- Holds a steel marker bar to a greenhouse floor. A passing cart senses the bar to find a plant row.
- The bar is 40 mm wide across the aisle, 220 mm long along it and 10 mm thick. It rests on the foot, whose anchors lie 10 mm from the bar's middle, along the aisle, and its top must be 15 mm above the floor.
- Held down by two hammer-in anchors, 6 mm diameter with 13 mm heads, one on each side of the bar. The hammer needs 25 mm between bar and head.
- Free floor: 100 mm either way from the bar's middle, across the aisle.
- Load: an occasional footstep.
- Wet concrete, fertiliser.
- 10 needed a year.

The bar's top must be at 15 mm and the bar is 10 mm thick, so the foot is 5 mm plate. It is laser cut from S235; the bar is welded on all round, so that no pickling acid gets into the joint, and the two are galvanised together against the wet floor.

The foot is a cross. Its crosspiece lies across the bar, 150 × 40 mm. The anchor holes are 58 mm from the middle. That leaves 58 − 20 − 6.5 = 31.5 mm between the bar and an anchor's head, enough for the hammer, and 17 mm from hole centre to the plate's end. Holes of 6.6 mm pass the 6 mm anchors after galvanising. The 150 mm length stays well inside the free floor.

Its stem lies under the whole bar, 40 × 220 mm, so that the floor takes a footstep anywhere on it. On the crosspiece alone, the bar's far end would reach 110 − (20 − 10) = 100 mm past the foot's edge, 5 mm clear of the floor, and the anchors would hold only 20 mm behind that edge. A step of 800 N there would pull on each anchor with 800 × 100 / 20 / 2 = 2000 N, and bend the plate beside the bar at 2000 × 38 / (40 × 5² / 6) = 456 MPa; S235 yields at 235.

The part in build123d (millimetres):

```python
"""Marker foot."""

from collections import namedtuple
from build123d import *

DOWN = (0, 0, -1)
SIDES = (-1, 1)
ON = (Align.CENTER, Align.CENTER, Align.MIN)
CUT = Mode.SUBTRACT
Drill = namedtuple("Drill", "at along d depth kind", defaults=["plain"])  # kind: plain, tap, blind tap, ream, or nut for a rivet nut
RivetNut = namedtuple("RivetNut", "hole head length thread")  # length: once it is set
RIVET_NUTS = {5: RivetNut(7, 9, 11.5, 7.5), 8: RivetNut(11, 13, 14.5, 10.5)}  # countersunk, for walls too thin to tap
MARKER_FOOT = (150, 40, 5)  # the crosspiece
MARKER_BAR = (40, 220, 10)
MARKER_FOOT_Y = -10  # the crosspiece's middle, from the bar's
MARKER_PIN = 58


def peg(at, along, d, length, mode=Mode.ADD):
    """A cylinder that starts at a point."""
    with Locations(Plane(at, z_dir=along).location):
        Cylinder(d / 2, length, align=ON, mode=mode)


def drill(holes):
    for hole in holes:
        if hole.kind == "nut":
            size = RIVET_NUTS[hole.d]
            peg(hole.at, hole.along, size.hole, hole.depth, CUT)
            with Locations(Plane(hole.at, z_dir=hole.along).location):
                Cone(size.head / 2, size.hole / 2, (size.head - size.hole) / 2, align=ON, mode=CUT)
        else:
            peg(hole.at, hole.along, hole.d, hole.depth, CUT)


def plate_holes(points, d, thickness, kind="tap"):
    return [Drill((x, y, thickness), DOWN, d, thickness, kind) for x, y in points]


def flat_plate(width, length, thickness, holes=(), corner=3):
    """A cut plate that lies on z = 0, centred in x and y."""
    with BuildPart() as part:
        with BuildSketch():
            RectangleRounded(width, length, corner) if corner else Rectangle(width, length)
        extrude(amount=thickness)
        drill(holes)
    return part.part


with BuildPart() as foot:
    add(flat_plate(*MARKER_FOOT, plate_holes([(s * MARKER_PIN, 0) for s in SIDES], 6.6, MARKER_FOOT[2], 'plain')))
    add(Pos(0, -MARKER_FOOT_Y, 0) * flat_plate(*MARKER_BAR[:2], MARKER_FOOT[2]))  # the stem: bears the whole bar on the floor

result = foot.part
```
